- Leads a tap changer's shaft through a transformer's cover, and holds the knob at one of five positions 60 degrees apart.
- Datum: the cover's top. The cover is 7.94 thick; its hole is 24.5 across with a flat 10.7 from the centre. Seen from above, the middle position lies 90 degrees clockwise from that flat.
- Shaft: stainless, 11.94 across, with O-rings at -12 and 2. It is held between a collar at -26.2 and a clip that rests at 14.
- Knob: 58 across, seats at 14. Its 6 mm pin, at a radius of 20, stands 6 below that seat, and an index line on its rim lies over the pin. The user must see which position is set.
- Torque 1 N m by hand; oil at 0.32 bar below, rain above.
- The next fitting is more than 50 mm from the axis.
- Yearly need: 400.

The shaft runs directly in the gland, so I want a metal that runs well on stainless without grease and does not rust: brass C360. Seal face, thread and bore are turned in one chucking, so the O-rings sit true.

An M24 x 1.5 spigot passes the cover and takes a thin nut from below. A flat at 10.5 keys it in the cover's hole; if the gland crept round, every tap would be off. The bore is chamfered at the bottom, so that the O-rings slip in uncut.

Five holes of 6.6, 8 deep, lie at a radius of 20. Their play lets the knob turn by less than 1 degree either way. Mouths countersunk to 10 lead the pin in.

The flange is 66 across, 4 wider than the knob all round, and there a milled tick marks each position. But the ticks are all alike: alone, they would show that a position is set, not which one. So figures 1 to 5, 3 high, stand beside them in the order of the rating plate's taps: clockwise, seen from above, with 3 at the middle position. Their heads point to the knob, so that they read from outside. The flange has 3.5 of flat face outside the knob, which leaves them about 0.2 on either side; that is too little for stamping by hand, so they are engraved, 0.3 deep, in the clamping that mills the ticks. Under the flange a flat gasket is fitted at 1.6.

CAD program (CadQuery, mm):

```python
"""Gland."""

from math import radians, tan
import cadquery as cq

RELIEF_W = 3
RELIEF_DEPTH = 1.15
RELIEF_OUT = 1  # the thread's relief reaches this far above the cover's top
THREAD_END = RELIEF_OUT - RELIEF_W
EDGE = 0.5  # broken edges of turned pieces
POINT = tan(radians(31))  # depth of a drill's cone, over its radius
THIN_SEAL_FIT = 1.6
GLAND_D = 66
GLAND_TOP = 14
GLAND_THREAD = 24
GLAND_FOOT = -26
INDEX_R = 20
GLAND_FLAT, INDEX_HOLE, INDEX_MOUTH, INDEX_DEPTH, TICK_W, TICK_L, TICK_DEPTH = 10.5, 6.6, 10, 8, 1.6, 5, 0.5
SHAFT_D = 12
TAP_STEP, TAPS = 60, 5
TAP_TURN = TAP_STEP * (TAPS - 1) / 2
FIGURE_R, FIGURE_ASIDE, FIGURE_DEPTH = 30.75, 6, 0.3  # midway between the knob and the flange's broken edge; degrees from the tick
FIGURES = [  # 1 to 5, 3 high: corners from the middle; the 0.5 cutter rounds them
    [(-0.25, -1.5), (0.25, -1.5), (0.25, 1.5), (-0.25, 1.5), (-0.9, 0.85), (-0.9, 0.25), (-0.25, 0.9)],
    [(-1, -1.5), (1, -1.5), (1, -1), (-0.5, -1), (-0.5, -0.25), (1, -0.25), (1, 1.5), (-1, 1.5), (-1, 1), (0.5, 1), (0.5, 0.25), (-1, 0.25)],
    [(-1, -1.5), (1, -1.5), (1, 1.5), (-1, 1.5), (-1, 1), (0.5, 1), (0.5, 0.25), (-0.5, 0.25), (-0.5, -0.25), (0.5, -0.25), (0.5, -1), (-1, -1)],
    [(0.5, -1.5), (1, -1.5), (1, 1.5), (0.5, 1.5), (0.5, 0.25), (-0.5, 0.25), (-0.5, 1.5), (-1, 1.5), (-1, -0.25), (0.5, -0.25)],
    [(-1, -1.5), (1, -1.5), (1, 0.25), (-0.5, 0.25), (-0.5, 1), (1, 1), (1, 1.5), (-1, 1.5), (-1, -0.25), (0.5, -0.25), (0.5, -1), (-1, -1)],
]


def turned(corners):
    return cq.Workplane("XZ").polyline(corners).close().revolve(360, (0, 0), (0, 1))


def nipple(d, foot, shoulder):
    """Corners of the threaded spigot, with a relief at the cover's top, z = 0; the land above it centres the gasket."""
    r = d / 2
    return [(r - 1.2, foot), (r, foot + 1.2), (r, THREAD_END), (r - RELIEF_DEPTH, THREAD_END), (r - RELIEF_DEPTH, RELIEF_OUT), (r, RELIEF_OUT), (r, shoulder)]


r, bore = GLAND_D / 2, SHAFT_D / 2
body = turned([
    (bore + 0.6, GLAND_FOOT),
    *nipple(GLAND_THREAD, GLAND_FOOT, THIN_SEAL_FIT),
    (r - EDGE, THIN_SEAL_FIT),
    (r, THIN_SEAL_FIT + EDGE),
    (r, GLAND_TOP - EDGE),
    (r - EDGE, GLAND_TOP),
    (bore, GLAND_TOP),
    (bore, GLAND_FOOT + 2),
])

# keyed in the cover, so that the index stays true
flat = cq.Workplane(origin=(0, GLAND_FLAT, GLAND_FOOT)).box(GLAND_THREAD, GLAND_FLAT, -GLAND_FOOT, centered=(True, False, False))

# a blind hole with the drill's point; its mouth leads the pin in
hole_r, mouth_r = INDEX_HOLE / 2, INDEX_MOUTH / 2
index_hole = turned([
    (0, 0),
    (mouth_r, 0),
    (hole_r, hole_r - mouth_r),
    (hole_r, -INDEX_DEPTH),
    (0, -INDEX_DEPTH - POINT * hole_r),
]).val()
top = cq.Workplane(origin=(0, 0, GLAND_TOP))
index_holes = top.polarArray(INDEX_R, -TAP_TURN, 2 * TAP_TURN, TAPS).eachpoint(lambda loc: index_hole.moved(loc), True)

# a tick for each tap
ticks = top.polarArray(r, -TAP_TURN, 2 * TAP_TURN, TAPS).slot2D(2 * TICK_L, TICK_W).extrude(-TICK_DEPTH)

# a figure beside each tick, clockwise from 1, with its head to the knob
figures = cq.Workplane().newObject([
    cq.Workplane(origin=(0, -FIGURE_R, GLAND_TOP)).polyline(corners).close().extrude(-FIGURE_DEPTH)
    .rotate((0, 0, 0), (0, 0, 1), 90 + TAP_TURN - k * TAP_STEP + FIGURE_ASIDE).val()
    for k, corners in enumerate(FIGURES)
])

result = body.cut(flat).cut(index_holes).cut(ticks).cut(figures)
```
